This board rides on an Arduino Uno on a crawling robot's back and switches power to two servos that each draw up to 5 A. From the controller's corner (x along its 68.6 mm side, y toward the rump), M2.5 standoffs 11 mm high stand at (13.97, 2.54), (66.04, 7.62) and (66.04, 35.56). The board plugs into the last three contacts of the power socket, centred at (43.18, 2.54), and into the eight of a digital socket, centred at (54.61, 50.8), all at 2.54 mm pitch. The power jack is as high as the standoffs and reaches x 11.2, from y 3 to 12. The USB socket reaches x 9.7, and the lamp at (20, 30.5) must stay visible. The board carries a 10 A relay, a 10 x 25 mm capacitor, a two-pole supply plug, two three-pole servo plugs facing forward, a two-pole stop plug and two sockets of two contacts at 2.54 mm pitch, for the jumpers that bring the servos' signals forward. Surface-mounted, it also carries a MOSFET that blocks a reversed supply, a second MOSFET with its driver in series with the relay's contact, a 2 A time-lag fuse for each servo, a 0.5 A fuse for the logic and a 5 V regulator for the relay's coil. Two boards a year.

The outline follows what must stay free underneath. The main field covers x 24 to 69.5, so the USB socket and lamp stay open. A tab reaches back to x 11.4 for the first standoff and passes the power jack by 0.2 mm. The field runs 12 mm past the controller's front edge, which puts the servo plugs where their leads arrive.

It is ordinary 1.6 mm FR4, made as an etched and drilled board. The model gives only its outline and holes, so as drawn it carries no current: the copper tracks, and the pads for the surface-mounted MOSFETs, driver, fuses and regulator, must be added before it is etched. The brief names those parts by their duty alone, but their pads follow from their types, and the tracks from a circuit diagram. The lead engineer is asked to settle both, or to say who does; until the copper is drawn to this outline and these holes, no board should be ordered. Where both servos' 10 A run together, a track needs 5 mm of width in 35 µm copper to warm by no more than about 20 K; each servo's own 5 A needs 2 mm. All outline corners have a 2 mm radius.

The holes fix the layout. Relay and capacitor stand in line at x 31.5, with the supply plug beside the relay and both servo plugs along the front. The power plugs have 1.14 mm square pins, 1.61 mm across corners, so their holes are 1.7 mm. Three 2.7 mm holes take the standoffs' screws. Two rows at 2.54 mm pitch drop the board's pins into the controller's sockets.

The model, in build123d:

```python
"""Servo shield."""

from build123d import *

PCB_T = 1.6
PITCH = 2.54
UNO_HOLES = [(13.97, 2.54), (66.04, 7.62), (66.04, 35.56)]
SHIELD_OUTLINE, SHIELD_CORNER = [(11.4, -12), (69.5, -12), (69.5, 55), (24, 55), (24, 10), (11.4, 10)], 2
SHIELD_DRILL = 2.7
RELAY_AT, CAPACITOR_AT, SUPPLY_AT = (31.5, -9), (31.5, 26.5), (21, -6.5)
SERVO_HEADERS, STOP_AT, SIGNAL_AT = [(49.5, -4.5), (62.5, -4.5)], (63, 45), (64.5, 0.8)
POWER_AT, DIGITAL_AT = (43.18, 2.54), (54.61, 50.8)  # middles of the Uno's pins GND to VIN, and D7 to D0
JUMPER_AT = (47, 45)
STOP_PITCH = 2.5
VH_PITCH = 3.96
VH_DRILL = 1.7
CAPACITOR_PITCH = 30
RELAY_PINS = [(0, 0, 1.3), (6.05, 1.95, 1), (6.05, 14.15, 1.3), (-6, 14.2, 1.3), (-5.95, 1.95, 1)]  # SRD pattern: x, y, hole


def pins(count, x=0, y=0, pitch=PITCH):
    return [(x + (k - (count - 1) / 2) * pitch, y) for k in range(count)]


SHIELD_HOLES = [*((RELAY_AT[0] + x, RELAY_AT[1] + y, d) for x, y, d in RELAY_PINS),
                *((CAPACITOR_AT[0], CAPACITOR_AT[1] + a * CAPACITOR_PITCH / 2, 1.2) for a in (1, -1)),
                *((SUPPLY_AT[0], SUPPLY_AT[1] + a * VH_PITCH / 2, VH_DRILL) for a in (1, -1)),
                *((x, y, VH_DRILL) for at in SERVO_HEADERS for x, y in pins(3, *at, VH_PITCH)),
                *((x, y, 1) for x, y in pins(2, *STOP_AT, STOP_PITCH)),
                *((x, y, 1) for count, at in ((2, SIGNAL_AT), (2, JUMPER_AT), (3, POWER_AT), (8, DIGITAL_AT)) for x, y in pins(count, *at)),
                *((x, y, SHIELD_DRILL) for x, y in UNO_HOLES)]


def shield_outline():
    with BuildSketch() as outline:
        Polygon(*SHIELD_OUTLINE, align=None)
        fillet(outline.vertices(), SHIELD_CORNER)
    return outline.sketch


with BuildPart() as board:
    with BuildSketch():
        add(shield_outline())
        for x, y, d in SHIELD_HOLES:
            with Locations((x, y)):
                Circle(d / 2, mode=Mode.SUBTRACT)
    extrude(amount=PCB_T)

result = board.part
```
